- A leg for the right side of a six-legged running robot. It spins endlessly on a gearmotor's shaft, clockwise seen from outside, and nothing keeps it in phase with the others.
- Shaft: 3 mm across, 2.5 mm over its one flat, standing 9.3 mm out of the gearbox face. The flat starts 1 mm out. A boss 3.9 mm across stands 0.6 mm proud round it.
- The robot's belly lies 11.3 mm below the shaft and must not touch a level floor at any leg angle while the body is level. When the legs' phases let the nose dip, the smooth belly skids.
- Free space: 30 mm radius round the shaft, from the gearbox face to 25 mm out.
- Grip tape 0.7 mm thick will be wound on whatever touches the ground.
- Loads: 5 N on landing, 0.1 N m from the motor.
- It must come off with a hand tool. 15 a year.

Since the leg may stop at any angle, one foot isn't enough: with it pointing up, the belly would drop. Two opposed hooks make an S that reaches 27 mm with its tape and keeps the shaft at least 12 mm up. Each hook lands on its back and rolls off toward its tip.

The hooks are 4.2 × 6 mm. The worst lever is a hook's diameter, 21.4 mm, so 5 N gives 6 MPa. Blends of 4.5 and 15 mm carry this into the hub. PLA printed on the outer face lays its beads along the curve.

The D bore is 0.2 mm over size, as printed holes come out small, and stops on the shaft's end. An M3 set screw on the flat takes up that play. Its nut sits in a slot open toward the gearbox, with nearly 3 mm of plastic outside it. The hooks stand at the hub's outer end, past the screw, so a key can reach it.

CAD program (CadQuery, mm):

```python
"""Right leg. z = 0 is the gearbox face; the shaft points to +z and its flat faces +y. The D bore takes the gearmotor's 3 mm shaft and stops on its end."""

from math import cos, radians, sin, sqrt
import cadquery as cq

SHAFT_D = 3
SHAFT_FLAT = 2.5
SHAFT_L = 9.3
HUB_D, HUB_INNER_D, HUB_L, HUB_GAP = 15.5, 13, 14.5, 1.5
HOOK_OFFSET, HOOK_R = 13.5, 10.7  # from the hip to a hook's centre; its middle radius
HOOK_T, HOOK_W = 4.2, 6
HOOK_END = 40  # degrees about the hook's centre, 0 at its outermost point
ROOT_R, BACK_R, HUB_EDGE_R = 4.5, 15, 1  # blends into the hub inside and outside a hook
BORE_PLAY = 0.2  # a printed bore comes out small
SET_D = 3
SET_Z = 5.3
HUB_NUT_SEAT = 4.2
TRAP_W, TRAP_T = 5.7, 1.9  # the nut's slot
EYE_D, EYE_DEPTH, VENT_D = 4, 3.5, 1.6
HUB_END = HUB_GAP + HUB_L
LEAD_IN = 0.4


def blend_ends(edge_r, blend_r):
    """Where a blend touches the hub and the hook's edge; blend_r is negative inside the hook."""
    from_hub = HUB_D / 2 + abs(blend_r)
    from_hook = edge_r + blend_r
    x = (from_hub**2 + HOOK_OFFSET**2 - from_hook**2) / (2 * HOOK_OFFSET)
    centre = cq.Vector(x, -sqrt(from_hub**2 - x**2), 0)
    hook = cq.Vector(HOOK_OFFSET, 0, 0)
    return centre * (HUB_D / 2 / from_hub), hook + (centre - hook) * (edge_r / from_hook)


def hook_tip(edge_r):
    """The end of a hook's edge, where its round tip begins."""
    a = radians(HOOK_END)
    return cq.Vector(HOOK_OFFSET + edge_r * cos(a), edge_r * sin(a), 0)


bore = SHAFT_D + BORE_PLAY
inner_r, outer_r = HOOK_R - HOOK_T / 2, HOOK_R + HOOK_T / 2
back_hub, back_hook = blend_ends(outer_r, BACK_R)
root_hub, root_hook = blend_ends(inner_r, -ROOT_R)
hook = [back_hub, back_hook, hook_tip(outer_r), hook_tip(inner_r), root_hook, root_hub]

# hub and both hooks in side view, all arcs running smoothly into each other
side = (
    cq.Workplane("XY", origin=(0, 0, HUB_END - HOOK_W))
    .moveTo(-root_hub.x, -root_hub.y)
    .threePointArc((-HUB_D / 2, 0), (back_hub.x, back_hub.y))
)
for p in hook[1:] + [p * -1 for p in hook]:
    side = side.tangentArcPoint((p.x, p.y), relative=False)
leg = side.close().extrude(HOOK_W)

hub = cq.Workplane(
    obj=cq.Solid.makeCone(HUB_INNER_D / 2, HUB_D / 2, HUB_L - HOOK_W, pnt=cq.Vector(0, 0, HUB_GAP))
)
leg = leg.union(hub.faces("<Z").edges().fillet(HUB_EDGE_R))

flat_y = SHAFT_FLAT + BORE_PLAY - bore / 2
flat_x = sqrt((bore / 2) ** 2 - flat_y**2)
leg = leg.cut(
    cq.Workplane("XY")
    .moveTo(-flat_x, flat_y)
    .threePointArc((0, -bore / 2), (flat_x, flat_y))
    .close()
    .extrude(SHAFT_L)
)

# lead-in, vent and the eye in the outer face
eye = HUB_END - EYE_DEPTH
leg = leg.cut(
    cq.Workplane("XZ")
    .polyline([
        (0, HUB_GAP),
        (bore / 2 + LEAD_IN, HUB_GAP),
        (VENT_D / 2, HUB_GAP + LEAD_IN + (bore - VENT_D) / 2),
        (VENT_D / 2, eye - (EYE_D - VENT_D) / 2),
        (EYE_D / 2, eye),
        (EYE_D / 2, HUB_END),
        (0, HUB_END),
    ])
    .close()
    .revolve(360, (0, 0, 0), (0, 1, 0))
)

# the nut's slot, open toward the gearbox
nut_r = TRAP_W / sqrt(3)
leg = leg.cut(
    cq.Workplane("XZ", origin=(0, HUB_NUT_SEAT, 0))
    .polyline([
        (-TRAP_W / 2 - LEAD_IN, HUB_GAP),
        (TRAP_W / 2 + LEAD_IN, HUB_GAP),
        (TRAP_W / 2, HUB_GAP + LEAD_IN),
        (TRAP_W / 2, SET_Z + nut_r / 2),
        (0, SET_Z + nut_r),
        (-TRAP_W / 2, SET_Z + nut_r / 2),
        (-TRAP_W / 2, HUB_GAP + LEAD_IN),
    ])
    .close()
    .extrude(TRAP_T)
)

# the set screw's hole, outward from the shaft's middle
leg = leg.cut(
    cq.Workplane("XZ", origin=(0, 0, SET_Z)).circle((SET_D + BORE_PLAY) / 2).extrude(-HUB_D / 2)
)

result = leg
```
